- Middle of a servo motor's body: holds the stator, joins both end pieces and leads about 90 W of heat forward. 60,000 a year.
- Datum: motor axis and front face; x points to the cables. Sizes in mm.
- Stator: steel ring 75.1 across, from 16.5 to 60.5 behind the datum, entered from the rear. A groove in its back, 2.6 wide, lies on x. Peak torque 7.1 N m, at up to 100 °C.
- End pieces: front spigot 73.96, rear 74.96 (at 86.5), both 5 long. Each has M4 screws at (35.5, -22) and quarter turns, reaching up to 12 deep, and a 2.5 dowel at (-37.5, 15).
- M2.5 tips enter the rear by 2.7 at (35.5, 22) and quarter turns.
- Cable side: bush 10 x 15 at 76; M3 screws at 70.5, 14.3 either side; M3 earth screw at 79.5, y = 11.3.
- M5 heads, 8.5 across, pass the corners at (31.8, 31.8).

The section is the same from end to end, so I extrude it in 6063, saw it to 86.5 mm and bore it. Draft for a casting would eat into the wall, which is 2.5 mm on the flats.

The outline is an 80 mm square with a flute at each corner, which leaves 5.5 mm round the M5 axes. Rounded lobes beside the flutes keep 2 mm of metal round each M4 thread.

The stator sits in a 75 mm bore with 0.1 mm interference. The front bore is 74 mm, and its step stops the stator at 16.5 mm. At 100 °C aluminium outgrows steel by 75 x 11e-6 x 80 = 0.07 mm, so little grip is left. A tight 2.48 mm hole through the wall, 58.8 mm back, takes a dowel into the stator's groove: 193 N at peak torque, 39 MPa in shear.

The cable window ends at 81 mm, just ahead of the rear spigot at 81.5.

CAD program (CadQuery, mm):

```python
"""Frame. The origin is on the motor's axis at the front face, with z forward.
Stations (STACK_FRONT, STATOR_PIN_AT, WINDOW_AT, CAP_SCREW_AT and the first of EARTH_AT) count from the motor's mounting face, FLANGE_T ahead of the origin."""

import cadquery as cq

PITCH = {2.5: 0.45, 3: 0.5, 4: 0.7, 5: 0.8}
CLEARANCE = {2.5: 2.9, 3: 3.4, 4: 4.5}
SIDE = 80
FLANK = 26  # from the middle of a side to the flute
LOBE_R = 4
FLUTE_R = 6.5
LOBE_SCREW = (35.5, 22)  # a screw in each lobe: M4 for flange and bracket, M2.5 for the cover
DOWEL_AT = (-37.5, 15)
DOWEL_D = 2.5
DOWEL_IN, DOWEL_DRILL_D, DOWEL_TIGHT = 4, 2.3, 0.02  # pressed into the frame
FLANGE_T = 9.5
FRAME_L = 86.5
STATOR_D = 75  # H6: shrink seat, and the bracket's spigot
FRONT_BORE_D = 74  # the flange's spigot; its step stops the stator
STATOR_PIN_AT = -68.3
BODY_THREAD_L = 14
BODY_DRILL_L = 17
COVER_SCREW_RELIEF = 4
WINDOW_AT, WINDOW_L, WINDOW_W, WINDOW_R = -85.5, 10, 15, 3  # for the phase cores
EARTH_AT = (-89, -11.3)
STACK_FRONT = -26
RELIEF_W, RELIEF_DEPTH = 1.3, 0.25  # run-out at the stator's stop
COVER_SCREW_D = 2.5
CAP_SCREW_AT = -80
CAP_SCREW_Y = 14.3


def pinwheel(x, y):
    """A place, and the three that quarter turns bring it to."""
    return [(x, y), (-y, x), (-x, -y), (y, -x)]


LOBES_A = pinwheel(*LOBE_SCREW)  # seen from the shaft: cover screws; from the rear: body screws
LOBES_B = pinwheel(LOBE_SCREW[0], -LOBE_SCREW[1])  # from the shaft: body screws; from the rear: cover screws


def section(*points):
    """A closed section in the plane through the axis, from (radius, height) points."""
    return cq.Workplane("XZ").polyline(points).close()


def reach(edge):
    """How far an upright edge stands from the middle, along x or y."""
    center = edge.Center()
    return max(abs(center.x), abs(center.y))


def fluted_square(length):
    """The fluted square, from the front face back."""
    return (
        cq.Workplane("XY")
        .rect(SIDE, 2 * FLANK)
        .extrude(-length)
        .union(cq.Workplane("XY").rect(2 * FLANK, SIDE).extrude(-length))
        .edges("|Z")
        .filter(lambda e: reach(e) < FLANK + 0.01)
        .fillet(FLUTE_R)
        .edges("|Z")
        .filter(lambda e: reach(e) > SIDE / 2 - 0.01)
        .fillet(LOBE_R)
    )


def holes(plane, points, diameter, depth):
    """Round cutters from a plane, along its normal (negative depth: against it)."""
    return cq.Workplane(plane).pushPoints(points).circle(diameter / 2).extrude(depth)


def frame_side(station, y=0):
    """The frame's outlet side at a station: x along the shaft, z outward, y against the motor's y."""
    return cq.Plane(origin=(SIDE / 2, -y, station + FLANGE_T), xDir=(0, 0, 1), normal=(1, 0, 0))


front, rear, step = FRONT_BORE_D / 2, STATOR_D / 2, STACK_FRONT + FLANGE_T
bore = section(
    (0, 0), (front + 0.3, 0), (front, -0.8), (front, step), (rear + RELIEF_DEPTH, step), (rear + RELIEF_DEPTH, step - RELIEF_W),
    (rear, step - RELIEF_W), (rear, 0.8 - FRAME_L), (rear + 0.3, -FRAME_L), (0, -FRAME_L),
).revolve(360, (0, 0), (0, 1))
frame = fluted_square(FRAME_L).cut(bore)

front_face = cq.Plane(origin=(0, 0, 0), xDir=(1, 0, 0), normal=(0, 0, 1))
rear_face = cq.Plane(origin=(0, 0, -FRAME_L), xDir=(1, 0, 0), normal=(0, 0, 1))
for face, inward in ((front_face, -1), (rear_face, 1)):
    frame = (
        frame.cut(holes(face, LOBES_B, 4, inward * BODY_THREAD_L))
        .cut(holes(face, LOBES_B, 4 - PITCH[4], inward * BODY_DRILL_L))
        .cut(holes(face, [DOWEL_AT], DOWEL_D - DOWEL_TIGHT, inward * DOWEL_IN))
        .cut(holes(face, [DOWEL_AT], DOWEL_DRILL_D, inward * (DOWEL_IN + 1)))
    )
frame = frame.cut(holes(rear_face, LOBES_A, CLEARANCE[COVER_SCREW_D], COVER_SCREW_RELIEF))

window = cq.Workplane(frame_side(WINDOW_AT)).rect(WINDOW_L, WINDOW_W).extrude(-SIDE / 8).edges("|X").fillet(WINDOW_R)
frame = frame.cut(window)
for place in ((CAP_SCREW_AT, CAP_SCREW_Y), (CAP_SCREW_AT, -CAP_SCREW_Y), EARTH_AT):
    frame = frame.cut(holes(frame_side(*place), [(0, 0)], 3, -SIDE / 8))
frame = frame.cut(holes(frame_side(STATOR_PIN_AT), [(0, 0)], DOWEL_D - DOWEL_TIGHT, -SIDE / 8))

result = frame
```
